Turning a rangefinder's dial by 330° must move a round-point M2.5 x 5 set screw 0.46 mm along the dial's axis, with its tip 3.94 to 4.40 mm inside the housing's rear face; the tip's position must be adjustable from outside with the dial off. The part that carries it runs in a fixed bronze bush, which has an M5 x 0.5 thread from 3.2 mm inside to 0.4 mm outside that face, then a plain 5.1 mm bore out to 3.5 mm. A spring pushes it outward with 13 to 14.4 N through a loose washer with a 5.3 mm hole, whose outer face is 4.5 mm from the housing when the part is furthest out. The dial, clamped on it by an 11 mm socket whose floor is then 6.1 mm out, may be pressed with 70 N at 10 mm from the axis. Build rate: 10,000 a year.

Smooth running in a bronze bush and two small threads point to free-cutting brass (C360), turned from bar. Journal and M5 x 0.5 thread are cut in one chucking, so they share an axis.

The journal is 5.07 mm in the 5.1 mm bore and keeps at least 2.2 mm of bearing at either end of travel. It takes the finger's side load off the thread. Even if the whole 700 N·mm reached the thread relief, 4.3 mm across with a 2.5 mm bore, the stress would be 700 / 6.9 = 101 MPa.

The head is 10.97 mm across and 1.5 mm thick, for the dial's socket. Under it a land 6.2 mm across and 0.1 mm high runs on the washer, so friction acts at a radius of 2.9 mm and the dial turns lightly. An M2.5 thread right through lets a screwdriver reach the tip screw from the head.

The part in CadQuery (millimetres):

```python
"""Drive screw. The origin is the narrow land that runs on the thrust washer. The journal centres the washer and takes the finger's side load."""

import cadquery as cq

BREAK = 0.2
EDGE = 0.35
SOCKET_D = 11
DRIVE_D, DRIVE_PITCH, DRIVE_L, CORE_SCREW = 5, 0.5, 4.4, 2.5  # M5 x 0.5 outside, M2.5 through its core
JOURNAL_D, JOURNAL_L, RELIEF_L, FIT = 5.1, 3.3, 1, 0.03
HEAD_T, LAND_D, LAND_H = 1.5, 6.2, 0.1


def root_d(d, pitch):
    """Diameter of a thread's relief, just under its root."""
    return d - 1.4 * pitch


def threaded_stem(d, pitch, length):
    """A turned thread below z = 0, with its relief and its lead-in."""
    relief = cq.Workplane("XY").circle(root_d(d, pitch) / 2).extrude(-RELIEF_L)
    return (
        cq.Workplane("XY", origin=(0, 0, -RELIEF_L))
        .circle(d / 2)
        .extrude(-(length - RELIEF_L))
        .edges("<Z")
        .chamfer(EDGE)
        .union(relief)
    )


head = (
    cq.Workplane("XY", origin=(0, 0, LAND_H))
    .circle((SOCKET_D - FIT) / 2)
    .extrude(HEAD_T)
    .edges(">Z")
    .chamfer(BREAK)
)
land = cq.Workplane("XY").circle(LAND_D / 2).extrude(LAND_H)
journal = cq.Workplane("XY").circle((JOURNAL_D - FIT) / 2).extrude(-JOURNAL_L)
stem = threaded_stem(DRIVE_D, DRIVE_PITCH, DRIVE_L).translate((0, 0, -JOURNAL_L))

result = (
    head.union(land)
    .union(journal)
    .union(stem)
    .faces(">Z")
    .workplane(origin=(0, 0, 0))
    .hole(CORE_SCREW)
)
```
